A gear wheel is needed for the third reduction of a small servo.

It is driven by a hardened pinion of module 0.3, 10 teeth, shift +0.5 and 20° pressure angle, 8.4 mm away. It must pass 1.2 N·m at stall to the pinion it sits on, without play.

That carrier pinion has module 0.4, 11 teeth and shift +0.4. Over its last 3.05 mm the teeth are shortened to 4.72 mm diameter, with a shoulder behind them. Its root diameter is 3.72 mm.

Measured along the axis from the shoulder, a gear turns 0.3 mm below it and a fixed bush flange lies 3.25 mm above it. On the side away from the driving pinion, a 6.6 mm shaft stands 10.6 mm from this wheel's axis, with a 0.5 mm fillet where it meets the gear below. The surrounding pocket is 14.8 mm wide. The gears are greased; 5,000 a year.

Centres of 8.4 mm at module 0.3 make 56 teeth in all, so the wheel has 46, with shift −0.5. It is 14.1 mm over the tips. That leaves 0.25 mm to the neighbouring shaft, 0.18 mm at the shaft's fillet, and 0.35 mm to the pocket.

The tooth force at stall is 1,200 / 6.9 = 174 N. I use a 3 mm face, nearly all the height there is, and case-hardened 16MnCr5, since the driving pinion is hard too.

A key or pin would weaken so small a hub. Instead the hole is broached with the carrier's own tooth form. It is 0.015 mm tight on the tips, which centre the wheel, and the flanks carry the torque without play. A 3.9 mm drilled hole clears the carrier's roots. A countersink on the entry side leads the teeth in.

The order is turn, broach, hob, harden.

The model, in build123d:

```python
"""Third wheel, drawn upside down: z = 3 is the face on the carrier's shoulder, z = 0 the face towards the bush."""

import math
from collections import namedtuple
from build123d import *

LEAD_IN = 0.3
Gear = namedtuple("Gear", "module teeth shift thinning topping", defaults=[0])  # thinning gives the backlash; topping keeps a land on the tips
PRESSURE_ANGLE = 20
THIRD_WHEEL = Gear(0.3, 46, -0.5, 0.02)
THIRD_PINION = Gear(0.4, 11, 0.4, 0.01)
STUB_PRESS = 0.015
SOCKET_LEAD = 0.08


def tip_radius(gear):
    return gear.module * (gear.teeth / 2 + gear.shift + 1) - gear.topping


def root_radius(gear):
    return gear.module * (gear.teeth / 2 + gear.shift - 1.25)


def stub_radius(pinion):
    """The end of a pinion that carries its wheel has its teeth shortened by one module."""
    return pinion.module * (pinion.teeth / 2 + pinion.shift)


POST_FLANGE = (7.1, 0.5)
DECK = 3.7
BUSH_FLANGE = (5.5, 0.3)
GEAR_GAP = 0.3
END_PLAY = 0.1
SECOND_FACE = 1.3
THIRD_FACE = 3
THIRD_HOLE = 3.9
FIRST_LENGTH = 2.75
FIRST_Z = DECK + BUSH_FLANGE[1]
SECOND_WHEEL_Z = FIRST_Z + FIRST_LENGTH - END_PLAY - SECOND_FACE
POST_TOP = 8
SECOND_Z = POST_TOP + POST_FLANGE[1]
BELL, BELL_BORE, BELL_ROOF = 10.2, 8.6, 2
BELL_TOP = SECOND_Z + GEAR_GAP + BELL_ROOF
BELL_HEIGHT = BELL_TOP - SECOND_WHEEL_Z
ON_BASE = (Align.CENTER, Align.CENTER, Align.MIN)


def polar(radius, angle):
    return radius * math.cos(math.radians(angle)), radius * math.sin(math.radians(angle))


def rim(part, z, diameter, x=0, y=0):
    """The circular edges of that diameter at that height."""
    return part.edges().filter_by(GeomType.CIRCLE).filter_by(lambda e: abs(2 * e.radius - diameter) < 1e-4 and (e.arc_center - Vector(x, y, z)).length < 1e-4)


def flank(gear, inner, outer, thinning):
    """Points (radius, degrees from the tooth's middle) on one involute flank, from the radius inner or the base circle outward."""
    module, teeth, shift = gear[:3]
    alpha, pitch = math.radians(PRESSURE_ANGLE), module * teeth / 2
    base = pitch * math.cos(alpha)
    half = (module * (math.pi / 2 + 2 * shift * math.tan(alpha)) - thinning) / (2 * pitch) + math.tan(alpha) - alpha
    first, last = (math.sqrt(max((r / base) ** 2 - 1, 0)) for r in (inner, outer))
    rolls = [math.sqrt(first**2 + (last**2 - first**2) * k / 4) for k in range(5)]
    return [(base * math.hypot(1, t), math.degrees(half - t + math.atan(t))) for t in rolls]


def toothed_outline(gear, inner=None, outer=None):
    """Involute teeth between two radii, root and tip if not given; one tooth lies on +x."""
    inner, outer, step = inner or root_radius(gear), outer or tip_radius(gear), 360 / gear.teeth
    side = flank(gear, inner, outer, gear.thinning)
    (start, foot), (_, crest) = side[0], side[-1]
    with BuildSketch() as sketch:
        with BuildLine():
            for middle in (k * step for k in range(gear.teeth)):
                for hand in (-1, 1):
                    Spline([polar(r, middle + hand * a) for r, a in side])
                    if start > inner + 1e-6:
                        Line(polar(inner, middle + hand * foot), polar(start, middle + hand * foot))
                CenterArc((0, 0), outer, middle - crest, 2 * crest)
                CenterArc((0, 0), inner, middle + foot, step - 2 * foot)
        make_face()
    return sketch.sketch


def wheel_socket(pinion, hole):
    """The toothed hole of a wheel: the tips of the pinion's shortened teeth centre it, and their flanks drive it without play."""
    return toothed_outline(pinion, hole / 2, stub_radius(pinion) - STUB_PRESS / 2)


gear = THIRD_WHEEL
face = THIRD_FACE
mate = THIRD_PINION
hole = THIRD_HOLE
bell = False

height = BELL_HEIGHT if bell else face
with BuildPart() as part:
    extrude(toothed_outline(gear), face)
    if bell:
        Cylinder(BELL / 2, height, align=ON_BASE)
        Cylinder(BELL_BORE / 2, height - BELL_ROOF, align=ON_BASE, mode=Mode.SUBTRACT)
        chamfer(rim(part, height, BELL) + rim(part, 0, BELL_BORE), LEAD_IN)
    extrude(wheel_socket(mate, hole), height, mode=Mode.SUBTRACT)
    with Locations((0, 0, height)):
        CounterSinkHole(hole / 4, stub_radius(mate) + SOCKET_LEAD, height, 90)

result = part.part
```
